- What it is for: the outer half of the left foot of an air-filled toy dinosaur, from the sole to the ankle. It should look like a broad, heavy foot.
- Datum: floor, midway between the feet; x to the tail, y to the toy's right, mm.
- Below, at z = 31, it is sewn to a hem along the outline with corners (-158, -1), (-150, -128), (-60, -186), (140, -140), (160, -1), rounded 55.
- Toward the middle it meets the instep panel in the plane y = -110.
- Above, the leg's cloth comes down over it. That cloth's edge falls from z = 148 in front to about z = 100 behind. At z = 148 the leg runs from x = -98 to 155 and out to y = -170.
- Air inside: 400 Pa. Indoor use, folded for storage.
- 50,000 a year.

The panel has to turn the sole's blunt outline into a rounder, narrower ankle and still look heavy. I let it swell just above the sole: at z = 65 it reaches about 24 mm further forward than the sole and out to y = -192. From there it draws in to the leg.

That surface curves both ways. Cut flat, it would need darts, and each would be one more leaking seam. So the coated fabric, 0.25 mm thick, is shaped over a former and trimmed at the seams. Strength decides nothing: 400 Pa on a radius of about 0.1 m pulls with only 40 N/m.

The top edge ends level at z = 160 and lies one layer under the leg's cloth. It is covered by 12 mm in front and by about 60 behind, so its own raw edge does not show at the ankle. The lower edge butts against the hem in one flat plane, which keeps that seam easy to follow.

The part in build123d (millimetres):

```python
"""Left foot."""

import math
from functools import cache
from build123d import *

CLOTH = 0.25
LAP = 0.4  # from one layer of cloth to the next, where panels lap
SEAM = 0.1  # each panel stands back so far from a butt seam; the stitches and the 6 mm allowances are not drawn
FAR = 2000
TRUNK = [(-118, 1150, -262, 1140, 66), (-92, 1060, -304, 1039, 97), (-60, 963, -310, 931, 116), (-13, 877, -316, 814, 140),
         (57, 828, -302, 683, 166), (136, 811, -232, 525, 196), (227, 791, -85, 410, 203), (337, 749, 109, 363, 197),
         (445, 692, 344, 364, 169), (561, 654, 527, 397, 133), (744, 644, 751, 446, 100), (956, 643, 965, 508, 67),
         (1149, 629, 1152, 549, 39), (1264, 592, 1259, 551, 20), (1357, 547, 1355, 539, 4)]
SKULL = [(-511, 1202, 1218, 12, 1209), (-503, 1193, 1236, 34, 1208), (-478, 1180, 1261, 56, 1204), (-435, 1163, 1259, 72, 1192),
         (-385, 1146, 1267, 86, 1183), (-325, 1127, 1286, 102, 1177), (-255, 1102, 1299, 114, 1177), (-185, 1083, 1287, 109, 1177),
         (-134, 1082, 1247, 81, 1165), (-105, 1108, 1201, 44, 1157), (-95, 1147, 1163, 8, 1155)]
JAW = [(-512, 1050, 1064, 12, 1057), (-504, 1039, 1073, 34, 1057), (-478, 1025, 1085, 58, 1061), (-430, 1007, 1100, 79, 1069),
       (-360, 989, 1117, 96, 1077), (-290, 988, 1137, 109, 1082), (-225, 1012, 1160, 114, 1092), (-175, 1050, 1170, 96, 1110),
       (-146, 1090, 1160, 56, 1125), (-135, 1123, 1141, 10, 1132)]
ARM_Y = 180
ARM = [(-208, 828, -226, 830, 126, 9), (-184, 810, -256, 824, 136, 33), (-183, 756, -284, 784, 158, 47), (-222, 692, -298, 746, 177, 44),
       (-291, 647, -314, 726, ARM_Y, 39), (-359, 678, -339, 737, ARM_Y, 32), (-401, 717, -384, 761, ARM_Y, 24), (-437, 733, -433, 769, ARM_Y, 19),
       (-462, 732, -461, 768, ARM_Y, 17), (-474, 745, -474, 753, ARM_Y, 4)]
CLAWS = [(-452, 756, -526, 764), (-450, 746, -506, 706)]
CLAW_ROOT_R, CLAW_TIP_R = 12, 2
LEG = [(65, -179, 163, 1.5, 192, 0.85, -3), (105, -159, 164, 3, 185, 0.5, -3), (148, -98, 155, 4, 170, 0.15, -3),
       (196, -71, 139, 5, 184, 0, -2), (263, -109, 141, 2, 248, 0, 18), (340, -122, 179, -10, 285, 0, 26), (420, -118, 226, -16, 292, 0, 27),
       (500, -103, 264, -18, 272, 0, 27), (570, -60, 267, -16, 234, 0, 21), (630, 30, 230, -8, 178, 0, 8), (660, 105, 170, 55, 110, 0, 0)]
HIP_SEAM = (-65, 557, 10.4)
BELLY_SEAM = (-65, 556, 32)
TAIL_SEAM = (252, 498, -4.3)
UPPER_LIP = (-300, 1133, 18.5)
LOWER_LIP = (-300, 1103, -12.5)
LEVEL = (0, 0, 0)
THROAT_X = -277
CHIN_Z, THROAT_Z, CHEST_Z, BELLY_Z = 1024, 982, 822, 682
BROW = 40  # the seam under the eyes, above the upper lip
MOUTH_CORNER, SINK_RUN = -295, 15  # behind the lining the muzzle comes down on the jaw, where it is sewn round cheeks and nape
ELBOW, WRIST_X = -291, -432  # the elbow seam, measured along the hip seam
SHOULDER, RUMP = 60, 640  # seams round the body, along the hip seam
NECK, CHEEK, ANKLE = 360, 540, -408  # seams above and below the hip seam
FOOT_TOP = 160
LEG_SEAM_Y = 110
TONGUE_RISE, TONGUE_ROOT = 19, -32
EYE = Location((-268, -106, 1208), (73, -3, 0))
RIM_Z = 31
SOLE = [(-158, -1), (-150, -128), (-60, -186), (140, -140), (160, -1)]
SOLE_R = 55


def smooth(rows, count):
    """So many rows, on smooth curves through the given ones."""
    steps = [math.dist(a, b) for a, b in zip(rows, rows[1:])]
    rates = [[(v - u) / h for u, v in zip(a, b)] for a, b, h in zip(rows, rows[1:], steps)]
    slopes = [[(p * k + q * h) / (h + k) for p, q in zip(a, b)] for a, b, h, k in zip(rates, rates[1:], steps, steps[1:])]
    first, last = ([1.5 * r - 0.5 * s for r, s in zip(rates[k], slopes[k])] for k in (0, -1))
    slopes = [first, *slopes, last]
    out = []
    for i in range(count):
        s = i * len(steps) / (count - 1)
        k = min(int(s), len(steps) - 1)
        t, h = s - k, steps[k]
        out.append([(1 + 2 * t) * (1 - t) ** 2 * a + t * (1 - t) ** 2 * h * p + t * t * (3 - 2 * t) * b + t * t * (t - 1) * h * q
                    for a, b, p, q in zip(rows[k], rows[k + 1], slopes[k], slopes[k + 1])])
    return out


def around(count, full=0.0):
    """Points round a unit circle; full pushes its four shoulders out."""
    turns = [(k + 0.5) * 2 * math.pi / count for k in range(count)]
    return [((1 + full * math.sin(2 * t) ** 2) * math.cos(t), (1 + full * math.sin(2 * t) ** 2) * math.sin(t)) for t in turns]


def oval_ring(ax, az, bx, bz, y, half):
    return [Vector((ax + bx + u * (ax - bx)) / 2, v * half - y, (az + bz + u * (az - bz)) / 2) for u, v in around(12)]


def head_ring(x, low, high, half, widest):
    middle = (low + high) / 2
    return [Vector(x, v * half, middle + u * (high - middle) + (widest - middle) * (1 - u * u)) for u, v in around(20, 0.04)]


def sole_outline(inset=0.0):
    """The left sole's face, so far inside the top of its rim."""
    with BuildSketch(mode=Mode.PRIVATE) as plan:
        Polygon(*SOLE, align=None)
        fillet(plan.vertices(), SOLE_R)
        if inset:
            offset(amount=-inset)
    return plan.sketch.face()


@cache
def sole_ring():
    """Points round the sole, brought to a box from -1 to 1."""
    edge = sole_outline().outer_wire()
    box = edge.bounding_box()
    rays = [Edge.make_line(box.center(), box.center() + Vector(u * box.size.X, v * box.size.Y)) for u, v in around(48)]
    points = [edge.closest_points(ray)[0] - box.center() for ray in rays]
    return [(p.X * 2 / box.size.X, p.Y * 2 / box.size.Y) for p in points]


def leg_ring(z, x0, x1, y0, y1, keep, lead):
    blend = [(u + keep * (p - u), v + keep * (q - v)) for (p, q), (u, v) in zip(sole_ring(), around(48, 0.03))]
    return [Vector((x0 + x1 + u * (x1 - x0)) / 2 + lead * v, (v * (y1 - y0) - y0 - y1) / 2, z) for u, v in blend]


def grown(rings, grow, sink=0.0):
    """The rings moved out square to the surface that they span; by sink less behind the mouth. The first and the last stay flat."""
    out, last = [], len(rings) - 1
    middles = [sum(ring, Vector()) / len(ring) for ring in rings]
    for i, ring in enumerate(rings):
        before, after, moved = rings[max(i - 1, 0)], rings[min(i + 1, last)], []
        for k, p in enumerate(ring):
            normal = (ring[(k + 1) % len(ring)] - ring[k - 1]).cross(after[k] - before[k]).normalized()
            normal *= math.copysign(1, normal.dot(p - middles[i]))
            if i in (0, last):
                end = (ring[0] - middles[i]).cross(ring[len(ring) // 4] - middles[i]).normalized()
                end *= math.copysign(1, end.dot(middles[i] - middles[1 if i == 0 else -2]))
                lean = normal.dot(end)
                normal = end + (normal - end * lean) / (1 + lean)
            moved.append(p + normal * (grow - sink * min(max((p.X - MOUTH_CORNER) / SINK_RUN, 0), 1)))
        out.append(moved)
    return out


def loop(ring):
    """A smooth closed wire through the points, in four quarters."""
    count, quarter = len(ring), len(ring) // 4

    def way(k):
        return ((ring[(k + 1) % count] - ring[k - 1]) * 8 - (ring[(k + 2) % count] - ring[k - 2])) / 12

    return Wire([Edge.make_spline((ring + ring)[k:k + quarter + 1], [way(k), way((k + quarter) % count)], parameters=list(range(quarter + 1)), scale=False)
                 for k in range(0, count, quarter)])


@cache
def rings_of(name):
    if name == "trunk":
        return [oval_ring(*row[:4], 0, row[4]) for row in smooth(TRUNK, 29)]
    if name == "arm":
        return [oval_ring(*row) for row in smooth(ARM, 28)]
    if name == "leg":
        box = sole_outline().bounding_box()
        feet = [(RIM_Z - drop, box.min.X + drop / 3, box.max.X - drop / 4, -box.max.Y, -box.min.Y - drop / 5, 1, 0) for drop in (20, 0)]
        return [leg_ring(*row) for row in smooth(feet + LEG, 25)]
    return [head_ring(*row) for row in smooth({"skull": SKULL, "jaw": JAW}[name], 31)]


@cache
def balloon(name, grow, sink=0.0):
    """One part of the inflated figure as a solid, grown all round."""
    if name == "other leg":
        return balloon("leg", grow).mirror(Plane.XZ)
    if name in ("upper claw", "lower claw"):
        x0, z0, x1, z1 = CLAWS[name == "lower claw"]
        root, tip = Vector(x0, -ARM_Y, z0), Vector(x1, -ARM_Y, z1)
        claw = Solid.make_cone(CLAW_ROOT_R + grow, CLAW_TIP_R + grow, (tip - root).length + grow, Plane(root, x_dir=(0, 1, 0), z_dir=tip - root))
        return claw.fillet(CLAW_TIP_R * 0.7 + grow, [claw.edges().filter_by(GeomType.CIRCLE).sort_by(SortBy.RADIUS)[0]])
    return Solid.make_loft([loop(ring) for ring in grown(rings_of(name), grow, sink)])


@cache
def figure(names, grow, sink=0.0):
    first, *rest = (balloon(name, round(grow, 3), sink) for name in names)
    return first.fuse(*rest) if rest else first


def seam_frame(x, z, fall):
    return Location((x, 0, z), (0, fall, 0))


HEAD = ("skull", "jaw", "trunk")
PANELS = {
    "shoulder": (("trunk", "arm", "leg"), 0, seam_frame(*HIP_SEAM), (ELBOW, SHOULDER), (None, 0), (0, NECK)),
    "flank": (("trunk", "leg"), 0, seam_frame(*HIP_SEAM), (SHOULDER, RUMP), (None, 0), (0, None)),
    "tail side": (("trunk",), 0, seam_frame(*HIP_SEAM), (RUMP, None), (None, 0), (0, None)),
    "jaw": (HEAD, 0, seam_frame(*HIP_SEAM), (None, None), (None, None), (NECK, CHEEK)),
    "mouth lining": (HEAD, 1, seam_frame(*LOWER_LIP), (None, 6), (None, None), (0, 156)),
    "muzzle": (HEAD, 2, seam_frame(*UPPER_LIP), (None, None), (None, None), (0, BROW)),
    "crown": (HEAD, 2, seam_frame(*UPPER_LIP), (None, None), (None, None), (BROW, None)),
    "tongue": (("jaw",), 2, seam_frame(*LOWER_LIP), (None, TONGUE_ROOT), (None, None), (TONGUE_RISE, None)),
    "eye": (("skull",), 3, EYE, (-90, 90), (-70, 70), (0, None)),
    "chin": (("jaw", "trunk"), 1, seam_frame(*LEVEL), (None, THROAT_X), (None, None), (THROAT_Z, CHIN_Z)),
    "throat": (("trunk",), 1, seam_frame(*LEVEL), (None, THROAT_X), (None, None), (CHEST_Z, THROAT_Z)),
    "chest": (("trunk",), 1, seam_frame(*LEVEL), (None, THROAT_X), (None, 0), (BELLY_Z, CHEST_Z)),
    "belly": (("trunk",), 1, seam_frame(*BELLY_SEAM), (None, 260), (None, 0), (None, 0)),
    "tail underside": (("trunk",), 1, seam_frame(*TAIL_SEAM), (-200, 1010), (None, None), (None, 0)),
    "outer leg": (("leg",), 0, seam_frame(*HIP_SEAM), (None, None), (None, -LEG_SEAM_Y), (ANKLE, 0)),
    "inner leg": (("leg",), 0, seam_frame(*HIP_SEAM), (None, None), (-LEG_SEAM_Y, 0), (ANKLE, 0)),
    "foot": (("leg",), -1, seam_frame(*LEVEL), (None, None), (None, -LEG_SEAM_Y), (RIM_Z - SEAM, FOOT_TOP)),
    "instep": (("leg",), -1, seam_frame(*LEVEL), (None, None), (-LEG_SEAM_Y, None), (RIM_Z - SEAM, FOOT_TOP)),
    "forearm": (("arm",), 0, seam_frame(*HIP_SEAM), (ELBOW - 105, ELBOW), (None, None), (None, None)),
    "hand": (("arm", "upper claw", "lower claw"), -1, Location((0, -ARM_Y, 0)), (None, WRIST_X + 12), (None, None), (None, None)),
}
BETWEEN_LEGS = ("belly", "tail underside")  # their edges turn in along the thighs
OVER_LINING = ("muzzle", "crown", "eye")  # they lie one layer lower behind the mouth


def window(name, more=0.0):
    """The room between a panel's seams."""
    low = [-FAR if a is None else a + SEAM - more for a, _ in PANELS[name][3:]]
    high = [FAR if b is None else b - SEAM + more for _, b in PANELS[name][3:]]
    return Solid.make_box(*(b - a for a, b in zip(low, high)), Plane(tuple(low)))


def filled(name, cloth, more=0.0):
    """What a panel encloses, in its own frame, with so much of its cloth."""
    names, layer, frame = PANELS[name][:3]
    room = figure(names, layer * LAP + cloth, LAP * (name in OVER_LINING)) & (frame * window(name, more))
    if name == "chest":  # its lower edge steps up over the belly
        step = Plane(sewn("belly")).offset(cloth + SEAM)
        lap = figure(names, (layer + 1) * LAP + cloth) & (frame * window(name, more))
        room = room.split(step, Keep.TOP).fuse(lap.split(step, Keep.BOTTOM))
    if name in BETWEEN_LEGS:
        room = room.cut(*(balloon(leg, round(LAP + CLOTH - cloth, 3)) for leg in ("leg", "other leg")))
    return frame.inverse() * max(room.solids(), key=lambda s: s.volume)


@cache
def panel(name):
    """A panel of cloth as the air holds it: of the left side, if there are two."""
    outside, inside = filled(name, CLOTH), filled(name, 0, more=2)
    with BuildPart() as part:
        add(outside, clean=False)
        add(inside, mode=Mode.SUBTRACT, clean=False)
    return part.part


def sewn(name):
    """Where a panel lies in the figure."""
    return PANELS[name][2]


result = panel('foot')
```
